A diver wears this rigid ring round the neck, and a helmet is lowered on to it. Heights count from its underside. It fits a 274 mm bore that opens to 278 mm at the mouth. A foam sleeve, 2.9 mm thick, comes up through the ring and folds outward over its top and down its outside. Round the sleeve goes an O-ring of 255 mm inside diameter and 11 mm cord, which the bore must squeeze by about 2 mm. The folded sleeve must also press 2 to 2.5 mm into a sponge whose face is at 21.5 mm. Two side clamps slide under the ring to within 124 mm of the axis, lifting it up to 3 mm, and hold 500 N together. The head's way in, 226 mm, must stay clear. Fingers pull the ring out. Sea water; 200 a year.

A large, thin ring with flanges wastes most of a solid blank, so it is sand-cast in brass and then turned.

Its outside is a channel. The 250 mm web leaves (274 − 250)/2 − 2.9 = 9.1 mm for the 11 mm cord, a squeeze of 1.9 mm. Between foot and top flange there are 14 mm; less the folded sleeve, 11.1 mm remain, and the O-ring fills them. The top flange is 265 mm across and 3 mm thick. Its face at 21 mm, plus the sleeve, presses 2.4 mm into the sponge.

The foot is 273 mm across and 4 mm thick. Its lower edge is a ramp, 6 mm wide and 3 mm high, on which the clamps lift the ring. They end up bearing within 5.5 mm of the web, so the foot hardly bends.

The bore is 243 mm, which leaves a 3.5 mm wall. At the bottom it narrows to 233 mm, a ledge for the fingers that still clears the head's way in.

The model, in CadQuery:

```python
"""Insert ring."""

import cadquery as cq

EDGE = 0.5
INSERT_BORE, INSERT_WEB, INSERT_TOP, INSERT_FOOT, INSERT_H, INSERT_FLANGE, FOOT_T = 243, 250, 265, 273, 21, 3, 4
INSERT_RAMP, INSERT_LEDGE = (6, 3), 233  # the clamps ride up the ramp; fingers pull the insert out by the ledge

run, rise = INSERT_RAMP
outside = [
    (INSERT_FOOT / 2 - run, 0),
    (INSERT_FOOT / 2, rise),
    (INSERT_FOOT / 2, FOOT_T),
    (INSERT_WEB / 2, FOOT_T),
    (INSERT_WEB / 2, INSERT_H - INSERT_FLANGE),
    (INSERT_TOP / 2, INSERT_H - INSERT_FLANGE),
    (INSERT_TOP / 2, INSERT_H - 1),
    (INSERT_TOP / 2 - 1, INSERT_H),
]
inside = [
    (INSERT_LEDGE / 2 + EDGE, 0),
    (INSERT_LEDGE / 2, EDGE),
    (INSERT_LEDGE / 2, FOOT_T - EDGE),
    (INSERT_LEDGE / 2 + EDGE, FOOT_T),
    (INSERT_BORE / 2, FOOT_T),
    (INSERT_BORE / 2, INSERT_H - EDGE),
    (INSERT_BORE / 2 + EDGE, INSERT_H),
]

insert = (
    cq.Workplane("XZ")
    .polyline(outside + inside[::-1])
    .close()
    .revolve(360, (0, 0, 0), (0, 1, 0))
)

result = insert
```
